A shaft seal holding back greasy water will weep in time, and the ball bearing behind it must stay dry. Design what keeps the drops away from the bearing.

The shaft is 19.97 mm, ground, and turns at up to 1400 rpm in either direction. Taking the seal's rear face as zero, its retaining ring ends at 1.5, and a chamber of 42 mm bore runs from 3.5 to 9, where the bearing starts. The shaft steps up to 25 mm at 8. A 4 mm drain hole leaves the chamber's underside at 6. The part goes on from the shaft's seal end before the shaft enters the housing, through a 47 mm bore. It must stay where it is put and not mark the seal track. 300 a year.

A disc that turns with the shaft can throw the drops outward. At 1400 rpm its rim, at a radius of 18, has 146.6² × 0.018 = 387 m/s², about 39 g, enough to fling water to the chamber wall and down to the drain.

I cut it from 2 mm NBR sheet with a laser. Rubber withstands the grease, holds by its own stretch and can't scratch the track. The 19.4 bore is stretched by 3% on the shaft, so it needs no groove or clip.

The outside is 36, which leaves 3 all round in the chamber. Set at 5 to 7, the disc stands over the drain's centre, 1.5 from the chamber's front step, 1 from the shaft's step and 2 from the bearing. A plain flat ring works the same in both directions.

The part in CadQuery (millimetres):

```python
"""Slinger."""

import cadquery as cq

SLINGER_D, SLINGER_BORE, SLINGER_T = 36, 19.4, 2


def make_slinger():
    """Stretched on the spindle; it throws what passes the seal to the drain, away from the bearing.
    z = 0 is its face toward the seal, 5 behind the seal's rear face."""
    return (
        cq.Workplane("XY")
        .circle(SLINGER_D / 2)
        .circle(SLINGER_BORE / 2)
        .extrude(SLINGER_T)
    )


result = make_slinger()
```
